An upright shaft drives the wheels of a small toy, and this gear turns the shaft. Heights are from the shaft's collar, on which the gear sits, in mm.

- Shaft: diameter 2, straight knurl of 2.18 over its crests above the collar. The collar is 3 across. The gear is pushed on from above and must not slip.
- Driver: 32 teeth, module 0.5, unshifted, axis 14.5 away, teeth at heights 0 to 2.
- Below: a fixed pad at -0.1, of radius 5.6.
- Above: another gear turns freely on the same shaft, with its underside at 2.8. Its hub there reaches out to radius 2.2, and this gear should carry it.
- 495 rpm. A stalled motor gives 62 mN m before losses.
- 200,000 a year.

The distance of 14.5 mm leaves 26 teeth at module 0.5, with no shift. At a stall they see 62 / 6.5 = 9.5 N, spread over the full 2 mm of width.

The grip on the shaft matters more than the teeth. The bore is 1.98 mm, 0.2 mm less than the knurl measures over its crests, so they bite 0.1 mm deep all round. Acetal takes that without cracking. A boss of 4.8 mm carries the bore on above the teeth and makes it 2.7 mm long in place of 2.

The boss also works as a thrust face. It ends 0.1 mm under the free gear and meets only its inner hub, so the two wheels' faces never rub.

The back lies just 0.1 mm over the fixed pad, where any gate stub would scrape. The gate therefore sits in a dimple 0.6 mm deep. Chamfers at both ends of the bore help it onto the shaft.

CAD program (build123d, mm):

```python
"""Shaft wheel."""

import math
from build123d import *

DRAFT = 0.7
GATE_SINK, GATE_SINK_W = 0.6, (1.5, 2.3)
FINE, FINE_BACKLASH = 0.5, 0.12
SHAFT_WHEEL = 26
TIGHT_R = 0.99
LOW_DECK, HIGH_DECK, GEAR_W = 20.8, 23.6, 2
GEAR_GATE_X = 3.5


def polar(centre, radius, angle):
    return centre[0] + radius * math.cos(math.radians(angle)), centre[1] + radius * math.sin(math.radians(angle))


def discs(points, radius):
    with BuildSketch() as sketch:
        with Locations(*points):
            Circle(radius)
    return sketch.sketch


def upright(sketch, wide, narrow, angle=DRAFT):
    """The sketch at height wide, drawn to height narrow with draft."""
    pull = Plane((0, 0, wide), z_dir=(0, 0, math.copysign(1, narrow - wide)))
    solids = []
    for face in sketch.faces():
        prism = Solid.extrude(Pos(Z=wide) * face, (0, 0, narrow - wide))
        solids.append(prism.draft(prism.faces().sort_by(Axis.Z)[1:-1], pull, angle) if angle else prism)
    return Part(solids)


def turned(profile):
    """A body of revolution about z, from (radius, z) all round its section."""
    with BuildPart() as body:
        with BuildSketch(Plane.XZ):
            Polygon(*profile, align=None)
        revolve(axis=Axis.Z)
    return body.part


def spur(module, teeth, backlash, shift=0, addendum=1, dedendum=1.25):
    """An involute gear of 20 degrees with a tooth on +x; it takes half of the backlash."""
    pressure = math.radians(20)
    pitch_r = module * teeth / 2
    base_r, tip_r, root_r = pitch_r * math.cos(pressure), pitch_r + module * (shift + addendum), pitch_r + module * (shift - dedendum)
    thickness = module * (math.pi / 2 + 2 * shift * math.tan(pressure)) - backlash / 2

    def flank(radius, at, hand):
        roll = math.acos(min(1, base_r / radius))
        half = thickness / (2 * pitch_r) + math.tan(pressure) - pressure - math.tan(roll) + roll
        return polar((0, 0), radius, at + hand * math.degrees(half))

    low_r = max(base_r, root_r)
    edges = []
    for at in (360 * k / teeth for k in range(teeth)):
        for hand in (-1, 1):
            edges.append(Edge.make_three_point_arc(*(flank(r, at, hand) for r in (low_r, 0.6 * low_r + 0.4 * tip_r, tip_r))))
            if low_r > root_r:
                edges.append(Edge.make_line(flank(root_r, at, hand), flank(low_r, at, hand)))
        edges.append(Edge.make_line(flank(tip_r, at, -1), flank(tip_r, at, 1)))
        edges.append(Edge.make_three_point_arc(flank(root_r, at, 1), polar((0, 0), root_r, at + 180 / teeth), flank(root_r, at + 360 / teeth, -1)))
    with BuildSketch() as gear:
        make_face(edges)
    return gear.sketch


def hole(radius, length, lead=0.2):
    """A bore for a 2 mm shaft, with a lead-in at both ends."""
    return turned([(0, 0), (radius + lead, 0), (radius, lead), (radius, length - lead), (radius + lead, length), (0, length)])


def gate_dimple(depth=GATE_SINK):
    floor, mouth = (width / 2 for width in GATE_SINK_W)
    return Pos(X=GEAR_GATE_X) * turned([(0, 0), (mouth, 0), (floor, depth), (0, depth)])


top = HIGH_DECK - LOW_DECK - 0.1
with BuildPart() as gear:
    extrude(spur(FINE, SHAFT_WHEEL, FINE_BACKLASH), GEAR_W)
    add(upright(discs([(0, 0)], 2.4), GEAR_W, top, 0))
    add([hole(TIGHT_R, top, 0.1), gate_dimple()], mode=Mode.SUBTRACT)

result = gear.part
```
